A robotic hand's thumb swings 85° across the palm and pinches 0.4 kg against the index finger. From the middle of its hinge (x to the wrist, y to the back, z outwards), the tip lies near x -48, z 67, and the load acts 59 mm from the axis; a flexible strip 1.2 mm thick, centred on y 0, reaches to z 13.5, with a rib 1.4 mm wide at z 5.2, under a plate with M2 screws at x ±9, z 9.2, and a return spring ends on an M1.4 screw at z 6.2. A 0.7 mm tendon pulling up to 50 N comes in the plane x 14.7 from a dowel at y -4.6, z -16, and is clamped in the outer half under a small screwed cover; the fixed side of the hinge slopes at 40° to the hinge plane, the open thumb's root lies against the palm, whose surface is supplied, and a soft pad is cast on the gripping side. Build 150 a year.

The thumb has a broad root for the hinge and turns up towards the index finger, a shape that suits printing in PLA on supports.

Its root slopes at 52° to the hinge plane. With the 40° opposite, that leaves 88° for the 85° swing. The root is also cut 0.8 mm clear of the palm.

Studs 6 mm across stand through the strip and hold the plate's inserts, so the strip cannot slide out. A taller stud carries the spring screw.

The tendon enters at y -7.9 through a flared mouth, in the same plane as its dowel, so it does not rub sideways. One bend of 12 mm radius leads it to a screw under the cover, in a well with room for two turns. The cover's seat is 28 mm long.

The pad grips a dovetail 6 mm wide at its root, then a narrower one with two arches through which the soft material closes into loops.

The model, in build123d:

```python
"""Thumb."""

from collections import namedtuple
from functools import cache
from math import cos, dist, hypot, pi, radians, sin, tan
from build123d import *

SUB, AND = Mode.SUBTRACT, Mode.INTERSECT
FIT = 0.2  # room between printed pieces
TIGHT = 0.2  # how much a ligament is squeezed by its grooves, studs and covers
INSERT_D, INSERT_L = 3, 4  # heat-set insert M2
SPRING_PILOT = 1.15
TENDON_BORE = 1.4
BORE_BEND_R, LIP_R, THUMB_LIP_R = 6, 1, 1.5  # a tendon meets no edge: half the radius of its bore's bend, a lip's usual radius, and that of the thumb's mouth
FUNNEL_D = 2.8  # the mouth that faces the hinge flares all round
WRIST_Z = 37
SEAM_Y, TILT = -4, 12
PALM = Pos(0, SEAM_Y, WRIST_Z) * Rot(-TILT, 0, 0)
PALM_STATIONS = (-32, -18, -3, 14, 30)
PALM_ROWS = [(WRIST_Z, -31, 31, 0, 14.5, -14.5, -14.5, -14.5, -14.5, -14.5, 4, 3.6),
             (41, -35, 34.3, 0, 18.5, -17, -17.3, -17.3, -17.2, -17, 4, 3.6),
             (46, -38, 37.6, 0.5, 23, -20, -21.3, -21.5, -21, -19.8, 4, 3.6),
             (53, -40, 39.6, 2, 26.3, -21.5, -24, -24, -21.5, -18.8, 4, 3.6),
             (62, -41.1, 41, 3.5, 29, -20, -22.5, -23, -19.5, -17, 4, 3.6),
             (75, -42.3, 42.2, 6, 31.5, -16.5, -17.5, -20, -16.5, -14.3, 4, 3.6),
             (88, -43.1, 43, 8.5, 32.7, -13, -12.8, -15, -13.5, -11.8, 4.1, 3.7),
             (100, -43.6, 43.3, 11, 33, -10.3, -9, -10, -10.3, -9.8, 4.2, 3.8),
             (113, -43.8, 43, 13.5, 32.5, -7.3, -7.3, -7.3, -7.3, -7, 4.2, 4),
             (124, -43.7, 42, 15.5, 31, -2.5, -3, -3.3, -3.3, -3, 4.2, 4.2),
             (133, -43.4, 41, 17, 29, 3, 1.5, 1, 1, 1.5, 4.2, 4.5),
             (144, -43, 39.8, 18.5, 25.5, 11, 10, 9.5, 9.5, 10, 4.2, 4.8)]
MITRE_GAP, MITRE_LAND = 1.3, 0.5  # from a hinge to where a bevel starts, unless another gap is given (the thumb's is THUMB_GAP), and its blunt edge
DOVETAIL = 15
TIP_KEY_W = 5
TIP_KEY_H = 2.5
LOOP_R, LOOP_PITCH, LOOP_END = 1.5, 4.6, 3.2  # arches across it, through which the urethane closes into loops
LIG_T = 1.2
FACE = LIG_T / 2
RIB_AT, RIB_W, RIB_H, BEAD_W = 5.2, 1.4, 1.5, 1
KEY_GAP = 9.2  # the break in a key rib's groove, unless another width is given
ANCHOR_WELL_D = 7.8
ANCHOR_HEAD, ANCHOR_TURNS, TURN_PITCH = 0.3, 2, 0.5  # under its head lie two turns of each end, pressed flat
HOOK_D = 3.6
HOOK_TOP = 2.6
HOOK_HEAD = 3.9
THUMB_SLANT, THUMB_BEVEL, THUMB_GAP, THUMB_BLEND_R = 9, 52, 0.8, 4
THUMB = Pos(20.6, -18.2, 32.5) * Rot(0, 90 - THUMB_SLANT, 0)
THUMB_ROWS = [(14, -11, 91.5, 21, -19.5, 52, 14, 6, 3), (25, -11.5, 95, 30.5, -19.5, 54.5, 15, 7, 2.9), (32, -12.5, 96.5, 41.5, -19, 57.5, 15, 9.5, 2.7),
              (40.5, -13.5, 99.5, 51.5, -17.5, 63.5, 14.7, 11.5, 2.6), (47.5, -14.5, 102.5, 59.5, -16.5, 77.5, 13.7, 11.8, 2.6),
              (54, -15.5, 105.3, 67.5, -16.5, 88, 12.4, 11.5, 2.7), (60.5, -16, 109.5, 74.3, -16, 97, 11.6, 11.2, 2.8),
              (65.3, -16, 116.5, 78, -16, 105.8, 11.1, 11, 2.8), (67.4, -15.5, 122.5, 80.3, -15.5, 116, 10.5, 10.5, 2.9),
              (68.7, -15, 127.2, 84.6, -15, 124, 8.8, 8.8, 3), (70.2, -15, 130, 87.3, -15, 128.4, 6, 6, 3), (74.7, -15, 131.3, 83.3, -15, 131.3, 2, 2, 2.5)]
THUMB_TIP = (PALM * THUMB).inverse() * Pos(62.8, -16, 97) * Rot(0, 30, 0) * Rot(0, 0, -90)  # on the top cover's seat, y out of it
THUMB_COVER_L = 28
THUMB_SCREW = 17
THUMB_ANCHOR = 6.5
THUMB_PAD_LINE = [(-18, 4), (-4.6, 0.8), (-2.9, 7.5), (-2.7, 23), (-0.3, 44), (-18, 44)]
THUMB_RIDGE = (6, 2.6, 6.2)  # width, root and depth of the dovetail under the pad
THUMB_KEY = (-2, 12)  # the ridge with arches that follows it, along the pad line's last slope
INSERT_STUD_D = 6
THUMB_LIG = (40, 16, 13.5)  # the flexible strip: its length along the hinge, and its reach into the fixed side and into the thumb
THUMB_CLAMP_SCREWS = [(-9, 9.2), (9, 9.2)]
THUMB_HOOK_AT, THUMB_HOOK_TOP = 6.2, 3.4  # the stud for the return spring's screw: its distance from the hinge, and its top
THUMB_LINE = 14.7  # along the hinge: the tendon comes from its dowel in this plane, and the thumb's mouth lies in it too, so that the tendon does not rub on the mouth's sides
THUMB_EXIT, THUMB_KNEE = (THUMB_LINE, -7.9, 6.5), 17  # where the tendon enters the thumb, and how far it runs straight
THUMB_LANE, THUMB_LANE_W = (-0.7, THUMB_ANCHOR - 3.5), 2.6  # the open groove from which it runs anticlockwise onto its screw
RING_POINTS = 28


def ring(n_front, n_back):
    """Points round a unit superellipse, from the middle of its back: 2 is an ellipse, 5 nearly square."""
    points = []
    for k in range(RING_POINTS):
        t = pi / 2 + 2 * pi * k / RING_POINTS
        n = n_back if sin(t) > 0 else n_front
        r = (abs(cos(t)) ** n + abs(sin(t)) ** n) ** (-1 / n)
        points.append((r * cos(t), r * sin(t)))
    return points


def blend(places, values, at):
    """A smooth curve through the values that never overshoots them."""
    at = min(max(at, places[0]), places[-1])
    rates = [(v - u) / (b - a) for a, b, u, v in zip(places, places[1:], values, values[1:])]
    slopes = [rates[0], *(2 * p * q / (p + q) if p * q > 0 else 0 for p, q in zip(rates, rates[1:])), rates[-1]]
    k = max(i for i in range(len(rates)) if places[i] <= at)
    h = places[k + 1] - places[k]
    t = (at - places[k]) / h
    return (1 - t) ** 2 * ((1 + 2 * t) * values[k] + t * h * slopes[k]) + t * t * ((3 - 2 * t) * values[k + 1] + (t - 1) * h * slopes[k + 1])


def outline(points):
    return Wire([Edge.make_spline(points + points[:1], parameters=list(range(len(points) + 1)))])


def skin(rows, section, count):
    """A loft through sections at even steps along the rows."""
    run = [0]
    for a, b in zip(rows, rows[1:]):
        run.append(run[-1] + dist(a, b))
    even = [[blend(run, column, run[-1] * k / (count - 1)) for column in zip(*rows)] for k in range(count)]
    return Solid.make_loft([outline(section(*row)) for row in even])


def point(frame, *xyz):
    return (frame * Pos(*xyz)).position


def facing(place, way):
    return Plane(place, z_dir=way).location


def bore(a, b, d):
    """A round bar from a to b."""
    a, b = Vector(a), Vector(b)
    return Solid.make_cylinder(d / 2, (b - a).length, Plane(a, z_dir=b - a))


def slab(x0, x1, y0, y1, z0, z1):
    return Solid.make_box(x1 - x0, y1 - y0, z1 - z0, Plane((x0, y0, z0)))


def upright(x, z, y0, y1, d):
    """A boss or a hole along y."""
    return bore((x, y0, z), (x, y1, z), d)


def from_back(x, y, z):
    return facing((x, y, z), (0, 1, 0))


def channel(points, run_out=2, bend_r=BORE_BEND_R):
    """A tendon's bore through these points, with round bends, carried on past both ends."""
    path = [Vector(p) for p in points]
    path[0] += (path[0] - path[1]).normalized() * run_out
    path[-1] += (path[-1] - path[-2]).normalized() * run_out
    if len(path) == 2:
        return bore(*path, TENDON_BORE)
    with BuildPart() as way:
        with BuildLine() as line:
            FilletPolyline(*path, radius=bend_r)
        with BuildSketch(Plane(path[0], z_dir=path[1] - path[0])):
            Circle(TENDON_BORE / 2)
        sweep(path=line.line)
    return way.part


Mouth = namedtuple("Mouth", "plane lip bevel r")


def mouth(inner, outer, turn, on_bevel, bevel, r=LIP_R):
    """Where a bore that runs from inner to outer opens in a bevel, and its tendon turns. In its plane x leaves the bore and y is the side that the tendon bears on."""
    inner, turn, bevel = Vector(inner), Vector(turn), Vector(bevel)
    way = (Vector(outer) - inner).normalized()
    plane = Plane(inner + way * ((Vector(on_bevel) - inner).dot(bevel) / way.dot(bevel)), x_dir=way, z_dir=way.cross(turn))
    out, across = Vector(bevel.dot(way), bevel.dot(plane.y_dir)).normalized(), TENDON_BORE / 2 + r - 0.03
    return Mouth(plane, Vector(-(r + out.Y * across) / out.X, across), out, r)


def lip(mouth):
    """What a mouth loses so that its bore blends into the bevel."""
    with BuildPart() as relief:
        with BuildSketch(mouth.plane):
            Polygon((mouth.lip.X, 0), mouth.bevel * 0.3, mouth.lip + mouth.bevel * (mouth.r + 0.3), mouth.lip, align=None)
            with Locations(mouth.lip):
                Circle(mouth.r, mode=SUB)
        extrude(amount=TENDON_BORE / 2 - 0.1, both=True)
    return relief.part


def funnel(mouth):
    """What a mouth loses to flare all round, with its lip's radius."""
    centre = mouth.lip + Vector(0.1, -0.05)
    with BuildPart() as flare:
        with BuildSketch(mouth.plane):
            with Locations((centre.X, 0)):
                Rectangle(3 * FUNNEL_D, FUNNEL_D / 2, align=(Align.MIN, Align.MIN))
            with Locations(centre):
                Circle(mouth.r, mode=SUB)
        revolve(axis=Axis(mouth.plane.origin, mouth.plane.x_dir))
    return flare.part


def mitre(z, way, angle=45, gap=MITRE_GAP):
    """What a link loses on the palm side of the hinge at z; it lies towards way from there."""
    land, far = ((-FACE - depth, z + way * (gap + depth / tan(radians(angle)))) for depth in (MITRE_LAND, 20))
    with BuildPart() as wedge:
        with BuildSketch(Plane.YZ):
            Polygon((0, z - way * 20), (0, land[1]), land, far, (far[0], z - way * 20), align=None)
        extrude(amount=30, both=True)
    return wedge.part


def rib(z, width, groove=False):
    """A ligament's key rib with the bead behind it that its cover squeezes, or the groove that the rib is pressed into."""
    with BuildPart() as key:
        with BuildSketch(Plane.YZ):
            with Locations((-FACE, z)):
                SlotOverall(2 * (RIB_H + FIT * groove), RIB_W - TIGHT * groove)
            Rectangle(2 * (FACE + RIB_H + 1), 200, align=(Align.MAX, Align.CENTER), mode=AND)
            if not groove:
                with Locations((0, z)):
                    Rectangle(FACE + TIGHT, BEAD_W, align=(Align.MIN, Align.CENTER))
        extrude(amount=width / 2, both=True)
    return key.part


def key_gap(z, room=0, width=KEY_GAP):
    """The middle of a key rib, where the spring screw's stud stands."""
    return slab(-width / 2 - room, width / 2 + room, -FACE - 2 * RIB_H, -FACE, z - RIB_W, z + RIB_W)


def hook_stud(z, top=HOOK_TOP):
    """It stands through the ligament and its key rib, and takes a spring's M1.4 screw."""
    return upright(0, z, -FACE - RIB_H - 2 * FIT, top, HOOK_D)


def hook_pilot(z, top=HOOK_TOP):
    return upright(0, z, HOOK_HEAD - 5.6, top, SPRING_PILOT)


def anchor_seat(ends):
    """The floor of a tendon screw's well."""
    return ANCHOR_HEAD - ends * ANCHOR_TURNS * TURN_PITCH


def ridge(width, root, depth):
    """The section of the dovetail that keys a pad to its link."""
    tip = width / 2 + (depth - root) * tan(radians(DOVETAIL))
    with BuildSketch() as face:
        Polygon((width / 2, 0), (-width / 2, 0), (-width / 2, -root), (-tip, -depth), (tip, -depth), (width / 2, -root), align=None)
        fillet(face.vertices().group_by(Axis.Y)[0], 0.6)
    return face.sketch


def tip_key(z0, z1):
    """The ridge under a pad's tip, standing on y = 0. The urethane runs through its arches, so that the pad can neither peel nor slide off without tearing."""
    last = z1 - LOOP_END
    with BuildPart() as key:
        with BuildSketch(Plane.XY.offset(z0 - 1)):
            with Locations((0, 1)):
                add(ridge(TIP_KEY_W, 1, 1 + TIP_KEY_H))
        extrude(amount=z1 - z0 + 1)
        with BuildSketch(Plane.YZ):
            with Locations(*[(0, last - k * LOOP_PITCH) for k in range(1 + int((last - z0 - LOOP_R - FIT) / LOOP_PITCH))]):
                Circle(LOOP_R)
        extrude(amount=TIP_KEY_W, both=True, mode=SUB)
    return key.part


@cache
def palm_skin(inset=0, upright_under=None):
    """The outside of palm and back cover as one body, or the surface that lies inset under it and may run straight down from a height."""
    into = PALM.inverse()

    def section(z, left, right, mid, back, *rest):
        fronts, points = rest[:-2], []
        for c, s in ring(*rest[-2:]):
            x = (left + right) / 2 + c * (right - left) / 2
            points.append(point(into, x, mid + s * (back - mid if s > 0 else mid - blend(PALM_STATIONS, fronts, x)), z))
        return points

    rows = []
    for k, row in enumerate(PALM_ROWS):
        a, b = PALM_ROWS[max(k - 1, 0)], PALM_ROWS[min(k + 1, len(PALM_ROWS) - 1)]
        inward = (0, 1, -1, 0, -1, 1, 1, 1, 1, 1, 0, 0)
        rows.append([v + way * inset * hypot(1, (q - p) / (b[0] - a[0])) for v, way, p, q in zip(row, inward, a, b)])
    if upright_under:
        heights, *columns = zip(*rows)
        lowest = [blend(heights, column, upright_under) for column in columns]
        rows = [[WRIST_Z, *lowest], [upright_under, *lowest], *(row for row in rows if row[0] > upright_under)]
    return skin(rows, section, 22)


def insert_hole(place, depth=INSERT_L + 1.5):
    return bore(place.position, point(place, 0, 0, -depth), INSERT_D)


@cache
def thumb_skin(from_tip=False):
    """The whole thumb as one body, in the hinge's frame or in the tip's."""
    into = (PALM * THUMB * THUMB_TIP if from_tip else PALM * THUMB).inverse()

    def section(xi, yi, zi, xo, yo, zo, front, back, n):
        inner, outer = Vector(xi, yi, zi), Vector(xo, yo, zo)
        return [point(into, (inner + outer) / 2 + (outer - inner) * c / 2 + Vector(0, s * (back if s > 0 else front), 0)) for c, s in ring(n, n)]

    return skin(THUMB_ROWS, section, 26)


@cache
def thumb_pad_room():
    start, end = (Vector(0, *p) for p in THUMB_PAD_LINE[3:5])
    with BuildPart() as room:
        with BuildSketch(Plane.YZ) as side:
            Polygon(*THUMB_PAD_LINE, align=None)
            fillet(side.vertices().sort_by(Axis.Y)[0], 1.5)
            fillet(side.vertices().filter_by_position(Axis.Y, 7, 24), 10)
        extrude(amount=20, both=True)
        with BuildSketch(Plane.XY.offset(-2)):
            add(ridge(*THUMB_RIDGE))
        extrude(amount=THUMB_SCREW + 6, mode=SUB)
        add(tip_key(*THUMB_KEY).moved(Plane(start, x_dir=(1, 0, 0), z_dir=end - start).location), mode=SUB)
    return room.part


THUMB_WAY = [Vector(THUMB_EXIT), Vector(*THUMB_EXIT[:2], THUMB_KNEE), point(THUMB_TIP, THUMB_LANE[0], anchor_seat(1) + 0.4, THUMB_LANE[1])]  # one easy bend, to the tendon screw
THUMB_MOUTH = mouth(THUMB_WAY[1], THUMB_WAY[0], (0, -1, 0), (0, -FACE, THUMB_GAP), point(Rot(90 - THUMB_BEVEL, 0, 0).inverse(), 0, 0, -1), THUMB_LIP_R)
THUMB_INSERTS = [*(from_back(x, FACE, z) for x, z in THUMB_CLAMP_SCREWS), THUMB_TIP * from_back(0, 0, THUMB_SCREW), THUMB_TIP * from_back(0, anchor_seat(1), THUMB_ANCHOR)]


def ridge_blend(part, r, stations=17):
    """What a body loses where its bevel blends into its skin; the blend runs out towards both ends of the hinge."""
    outside, bevel = part.faces().sort_by(SortBy.AREA)[-1], part.faces().filter_by(GeomType.PLANE).sort_by(SortBy.AREA)[-1]
    edge, sections = bevel.edges().sort_by(SortBy.LENGTH)[-1], []
    for k in range(stations):
        at, size = edge @ (k / (stations - 1)), 0.3 + (r - 0.3) * sin(pi * k / (stations - 1))
        a, b = bevel.normal_at(), outside.normal_at(at)
        centre = at - (a + b) * (size - 0.04) / (1 + a.dot(b))
        arc = [centre + way * size for way in (a, (a + b).normalized(), b)]
        sections.append(Wire([Edge.make_three_point_arc(*arc), Edge.make_line(arc[2], at + a + b), Edge.make_line(at + a + b, arc[0])]))
    return Solid.make_loft(sections)


@cache
def make_thumb():
    with BuildPart() as thumb:
        add(thumb_skin())
        add(mitre(0, 1, THUMB_BEVEL, THUMB_GAP), mode=SUB)
        add(ridge_blend(thumb.part, THUMB_BLEND_R), mode=SUB)
        add(slab(-30, 30, -FACE, 20, -20, THUMB_LIG[2] + FIT), mode=SUB)
        add(palm_skin(-0.8).moved(THUMB.inverse()), mode=SUB)
        add(slab(-20, 20, 0, 20, 0, THUMB_COVER_L).moved(THUMB_TIP), mode=SUB)
        add(thumb_pad_room().moved(THUMB_TIP), mode=SUB)
        add([upright(x, z, -FACE, FACE, INSERT_STUD_D) for x, z in THUMB_CLAMP_SCREWS])
        add(rib(RIB_AT, 60, groove=True) - key_gap(RIB_AT, width=HOOK_D), mode=SUB)
        add(hook_stud(THUMB_HOOK_AT, THUMB_HOOK_TOP))
        add(upright(0, THUMB_ANCHOR, anchor_seat(1), 1, ANCHOR_WELL_D).moved(THUMB_TIP), mode=SUB)
        add([*(insert_hole(place, INSERT_L + 0.8) for place in THUMB_INSERTS), hook_pilot(THUMB_HOOK_AT, THUMB_HOOK_TOP)], mode=SUB)
        add(channel(THUMB_WAY, 1, 2 * BORE_BEND_R), mode=SUB)
        add(slab(-THUMB_LANE_W / 2, THUMB_LANE_W / 2, anchor_seat(1), 1, 0, THUMB_ANCHOR).moved(THUMB_TIP * Pos(THUMB_LANE[0] / 2, 0, 0)), mode=SUB)
        add(lip(THUMB_MOUTH), mode=SUB)
        add(funnel(THUMB_MOUTH), mode=SUB)
    return thumb.part


result = make_thumb()
```
